- Seals a sheet lid over the cable room of a hanging robot's base. The lid faces up, so dust and spatter settle on it.
- Seat: a flat milled ring in a 250 recess, 8 deep; the opening inside is 224 across.
- Lid: 248 across, 2 thick steel.
- Eight M4 screws on a 237 circle, the first at 22.5°. Their heads, 4 high, must stay below the recess's rim.
- No pressure; oil mist and grease are present.
- The lid comes off for cable work, once the arm is taken down.
- 12 a year.

A flat ring cut from NBR sheet is enough, as there is no pressure to hold and NBR stands up to oil and grease. Twelve a year don't pay for a cutting die, so a laser cuts it.

The outside matches the lid at 248 mm. The 225 mm bore stops just short of the opening, so no rubber hangs into the cable room. That leaves a ring 11.5 mm wide, with more than 3 mm of rubber on each side of the 4.5 mm screw holes.

At 1.5 mm it is thick enough to take up a lid that bows a little between screws. Squeezed by 0.3 mm, a fifth, it brings the screw heads to 1.2 + 2 + 4 = 7.2 mm, still below the rim of the recess.

The part in FreeCAD (millimetres):

```python
"""Base gasket."""

import math

import FreeCAD as App
import Part
from FreeCAD import Vector

CLEAR = {2.5: 2.9, 3: 3.4, 4: 4.5, 5: 5.5, 6: 6.6, 8: 9, 10: 11, 12: 13.5, 16: 17.5, 20: 22}  # ISO 273


def sin(degrees):
    return math.sin(math.radians(degrees))


def cos(degrees):
    return math.cos(math.radians(degrees))


def ring(pcd, count, start=0):
    angles = [start + 360 * k / count for k in range(count)]
    return [Vector(pcd / 2 * cos(a), pcd / 2 * sin(a), 0) for a in angles]


LID_D = 248
LID_PCD = 237
GASKET_BORE = 225
GASKET_T = 1.5
LID_THREADS = ring(LID_PCD, 8, 22.5)
bore = GASKET_BORE
thickness = GASKET_T

sheet = Part.makeCylinder(LID_D / 2, thickness)
sheet = sheet.cut(Part.makeCylinder(bore / 2, thickness))
for at in LID_THREADS:
    sheet = sheet.cut(Part.makeCylinder(CLEAR[4] / 2, thickness, at))

result = sheet
Part.show(result)
```
